This pin brings the motor's pull into the lifting linkage of a rack-carrying robot. It passes through four pieces. Measured outward from the inner face of the first:

- 0 to 15 mm: lever eye, 20 mm H7 bore; the pin must not turn or creep in it
- 15 to 31.5 mm: tie rod on a dry bush, up to 3.5 kN
- 32.5 to 47.5 mm: second lever eye, 20 mm H7 bore
- 47.5 to 64 mm: connecting rod on a dry bush, up to 8 kN

Both bushes have 20 mm bores and swing through tens of degrees at each lift. Allow the rods 0.6 mm of float. The pin goes in from the inner side, on the bench; in the finished robot 10 mm are free there. A fixed wall stands 72 mm out from the datum. It must stay put for life yet let the connecting rod come off. 1,500 a year.

The connecting rod hangs outside the last support, so that is where the pin is bent most: 8 kN at 9 mm from the eye's face is 72 N m, or 92 MPa in a 20 mm pin. Quenched and tempered 42CrMo4 carries that with a wide margin and gives the dry bushes a hard, smooth partner. It is a plain turned part.

The first 14 mm are 20.04 mm across and press into the lever eye. The next millimetre tapers down to 19.96, which slides through the second eye and runs in both bushes. A head 24 mm across and 3 thick stops the pin at the right depth.

At the outer end a circlip holds the rod. Its groove starts at 64.8 mm, beyond the 64 mm stack and the float, and is 1.3 mm wide and 19 across. Another 2.5 mm of pin backs it. The pin ends at 68.6 mm, 3.4 short of the wall, with a chamfer to guide the bushes on.

The part in OpenSCAD (millimetres):

```openscad
// Drive pin.

$fn = 96;

ARM_T = 15;  // plate of all arms, levers and links
LEVER_Y = 78;
PIN_D = 20;
PIN_HEAD = 24;
BUSH_T = 1.5;
RUN_FIT = 0.04;
PRESS_FIT = 0.04;
END_PLAY = 0.2;
LEAD_IN = 0.5;
LINK_FLOAT = 0.6;  // links and rods find their place between two weldments
FORK_W = 17.5;
CLIP_SLOT = 1.3;
CLIP_EDGE = 2.5;
CLIP_GROOVE = 19;
DRIVE_ARM_Y = LEVER_Y + ARM_T + FORK_W;
ROD_Y = DRIVE_ARM_Y + ARM_T + BUSH_T;
DRIVE_GRIP = ROD_Y + ARM_T + LINK_FLOAT - LEVER_Y;

// Half section of a headed pin: head below z = 0, a press seat, an f7 journal, and a circlip groove beyond the grip.
module pin_section(diameter, head, pressed, grip) {
    run = (diameter - RUN_FIT) / 2;
    tight = (diameter + PRESS_FIT) / 2;
    slot = grip + END_PLAY;
    end = slot + CLIP_SLOT + CLIP_EDGE;
    floor_r = CLIP_GROOVE / 2;

    polygon([
        [0, -3], [head / 2, -3], [head / 2, 0],
        [tight, 0], [tight, pressed - 1], [run, pressed],
        [run, slot], [floor_r, slot], [floor_r, slot + CLIP_SLOT], [run, slot + CLIP_SLOT],
        [run, end - LEAD_IN], [run - LEAD_IN, end], [0, end]
    ]);
}

rotate_extrude()
    pin_section(PIN_D, PIN_HEAD, ARM_T, DRIVE_GRIP);
```
